One piece at the tail of a quadcopter carries three radio parts and often touches the ground first. Datum: midway between two tail posts, on the lower deck; y aft, z up, in mm.

- Posts: 5 diameter, at x = ±14, 34.5 high between the decks. Both decks end at y = 4. The upper one has a notch there for the battery leads, 22 wide at the edge and narrowing to 9 at y = -13.5.
- SMA jack: 6.35 thread, with a hexagon 8 across flats and 3 thick on its inner side. The mounting face is at y = 10, z = 31.4, its axis 30° above level, pointing aft. The jack must not turn when an antenna is screwed on.
- The antenna weighs 9 g and reaches 113 out; allow for 10 g landings.
- Satellite receiver: 18 square and 4 thick, with a 17 square patch 2 high on top that must see the sky. Its wires leave below.
- Control antenna: a level crosswise rod, its middle 4 diameter and 32 long.
- No loose fasteners apart from the jack's nut.
- 2,000 a year.

A part that hits the ground first should bend and spring back, so it is moulded in TPU. The softness also does the fastening: the fits on the posts, the jack and the rod are 0.4 mm tight.

Two sleeves, 9 mm outside with 4.6 mm bores, push over the posts and are trapped between the decks. Webs run from them to a 14 x 12 mm plate for the jack, 2.5 mm thick at the hole. Behind it a pocket 7.6 mm wide grips the jack's hexagon, so the antenna can be tightened without a second spanner. The pocket is open downward, so that the mould can form it. In a 10 g landing the antenna pulls with about 0.9 N. At no more than 113 mm out, that bends the plate with at most 0.1 N m, which it can yield to.

The receiver snaps into a tray tilted 20° aft, below and behind the jack. Lips 2 mm thick close 0.5 mm over two of its edges and leave the patch bare; a window beneath lets the wires out. The control antenna clicks up into a 3.6 mm bore through a 2.8 mm mouth.

The model, in CadQuery:

```python
"""Tail mount."""

import math
import cadquery as cq

M3_HEAD = 1.65  # ISO 7380
SOFT_GRIP = 0.4  # by which polyurethane is squeezed in its fits
LOWER_T = 2
ARM_T = 5
UPPER_T = 2.5
BAY = 27
LOWER_Z = M3_HEAD  # it stands on the heads of its screws
ARM_Z = LOWER_Z + LOWER_T
UPPER_Z = ARM_Z + ARM_T
DECK_Z = UPPER_Z + UPPER_T
TOP_Z = DECK_Z + BAY
TAIL_BAY = TOP_Z - ARM_Z
HALF_W = 20
TAIL_POST = (14, 93.5)
POST_D = 5
DIPOLE_AT = (9.5, 4.5)
DIPOLE_BODY_D = 4
ANTENNA_ANGLE = 30
SMA_HOLE = 6.5
SMA_AF = 8
JACK_HEX_T = 3  # it lies in a pocket of the tail mount
JACK_DRAFT = 2
SLEEVE_D, MOUNT_WALL = 9, 2
SMA_AT, SMA_PLATE_T, SMA_PLATE_W, SMA_PLATE_H = (10, 31.4), 2.5, 14, 12
WEB_Z = 12
TRAY_AT, TRAY_TILT, TRAY_W, TRAY_L, TRAY_H, TRAY_FRONT = (26.2, 12.7), 20, 24, 25, 7.5, 14.3
GPS_W, GPS_H, GPS_SHIFT, TRAY_WINDOW = 18, 6, 1.5, 5
PATCH_W, PATCH_H = 17, 2  # the tray's lips close over the receiver's board, beside its patch
WINDOW_AT = GPS_SHIFT - GPS_W / 2 + TRAY_WINDOW / 2
DIPOLE_MOUTH = 2.8


def turned(u, v, angle):
    a = math.radians(angle)
    return u * math.cos(a) - v * math.sin(a), u * math.sin(a) + v * math.cos(a)


def pair(x, y):
    return [(x, y), (-x, y)]


SMA_PLANE = cq.Plane(origin=(0, *SMA_AT), xDir=(1, 0, 0), normal=(0, *turned(1, 0, ANTENNA_ANGLE)))
TRAY_PLANE = cq.Plane(origin=(0, *TRAY_AT), xDir=(1, 0, 0), normal=(0, *turned(0, 1, -TRAY_TILT)))


def on_tilt(plane, along, out=0):
    """(y, z) of a point of one of the tail mount's tilted faces."""
    p = plane.toWorldCoords((0, along, out))
    return p.y, p.z


inner = SMA_PLATE_W / 2 - MOUNT_WALL
sleeve_x = TAIL_POST[0] - SLEEVE_D / 2
tray_top, tray_foot = on_tilt(TRAY_PLANE, TRAY_L / 2), on_tilt(TRAY_PLANE, TRAY_L / 2, -TRAY_H)
shoulder = TRAY_AT[1] + (TRAY_AT[0] - TRAY_FRONT) * math.tan(math.radians(TRAY_TILT))
side = [(2, 0), (tray_foot[0] - tray_foot[1] * math.tan(math.radians(TRAY_TILT)), 0), tray_top, (TRAY_FRONT, shoulder), (2, shoulder)]
web = [(-2, WEB_Z), (TRAY_FRONT + 1, WEB_Z), (TRAY_FRONT + 1, shoulder - 1), on_tilt(SMA_PLANE, SMA_PLATE_H / 2), on_tilt(SMA_PLANE, -SMA_PLATE_H / 2),
       on_tilt(SMA_PLANE, -SMA_PLATE_H / 2, -SMA_PLATE_T - JACK_HEX_T), (-2, TAIL_BAY - 0.5)]

# webs from the sleeves to the antenna's plate
mount = (
    cq.Workplane("XY")
    .polyline([(sleeve_x + 1, -1.5), (sleeve_x + 2.4, 0), (inner + MOUNT_WALL, 4.8), (inner + MOUNT_WALL, TRAY_FRONT + 2), (inner, TRAY_FRONT + 2), (inner, 4)])
    .close()
    .extrude(2 * TAIL_BAY)
    .intersect(cq.Workplane("YZ").polyline(web).close().extrude(HALF_W, both=True))
    .mirror("YZ", union=True)
)
plate_back = cq.Workplane(SMA_PLANE).workplane(offset=-SMA_PLATE_T - JACK_HEX_T)
mount = mount.union(
    plate_back.box(SMA_PLATE_W, SMA_PLATE_H, SMA_PLATE_T + JACK_HEX_T, centered=(True, True, False))
).cut(cq.Workplane(SMA_PLANE).circle(SMA_HOLE / 2).extrude(SMA_PLATE_T, both=True))

# a pocket grips four faces of the jack's hexagon; it is open downward, for the mould
grip = (SMA_AF - SOFT_GRIP) / 2 + JACK_HEX_T * math.tan(math.radians(JACK_DRAFT))  # at the wide end of its draft
corner = grip / math.cos(math.radians(30))
mount = mount.cut(
    plate_back
    .polyline([(0, -corner), (grip, -corner / 2), (grip, SMA_PLATE_H), (-grip, SMA_PLATE_H), (-grip, -corner / 2)])
    .close()
    .extrude(JACK_HEX_T, taper=JACK_DRAFT)
)

# side walls, with the tray for the satellite receiver between them
for x in (-TRAY_W / 2, TRAY_W / 2 - MOUNT_WALL):
    mount = mount.union(cq.Workplane("YZ").workplane(offset=x).polyline(side).close().extrude(MOUNT_WALL))
mount = mount.union(
    cq.Workplane("YZ")
    .polyline([tray_foot, tray_top, (TRAY_FRONT, shoulder), (TRAY_FRONT, shoulder - TRAY_H / math.cos(math.radians(TRAY_TILT)))])
    .close()
    .extrude(TRAY_W / 2, both=True)
)
mount = (
    mount
    .cut(cq.Workplane(TRAY_PLANE).center(0, GPS_SHIFT).box(PATCH_W, GPS_W, 2 * GPS_H))
    .cut(
        cq.Workplane(TRAY_PLANE)
        .workplane(offset=-GPS_H)
        .center(0, GPS_SHIFT)
        .box(GPS_W, GPS_W, GPS_H - PATCH_H, centered=(True, True, False))
    )
    .cut(cq.Workplane(TRAY_PLANE).center(0, WINDOW_AT).box(PATCH_W, TRAY_WINDOW, 2 * TRAY_H + 1))  # way for its wires
)

# the dipole snaps in from below
mount = mount.cut(
    cq.Workplane("YZ")
    .center(*DIPOLE_AT)
    .circle((DIPOLE_BODY_D - SOFT_GRIP) / 2)
    .extrude(HALF_W, both=True)
    .moveTo(0, -DIPOLE_AT[1] / 2)
    .rect(DIPOLE_MOUTH, DIPOLE_AT[1])
    .extrude(HALF_W, both=True)
)

posts = cq.Workplane("XY").pushPoints(pair(TAIL_POST[0], 0))
mount = mount.union(posts.circle(SLEEVE_D / 2).extrude(TAIL_BAY))
posts = cq.Workplane("XY").pushPoints(pair(TAIL_POST[0], 0))
mount = mount.cut(posts.circle((POST_D - SOFT_GRIP) / 2).extrude(TAIL_BAY))

result = mount
```
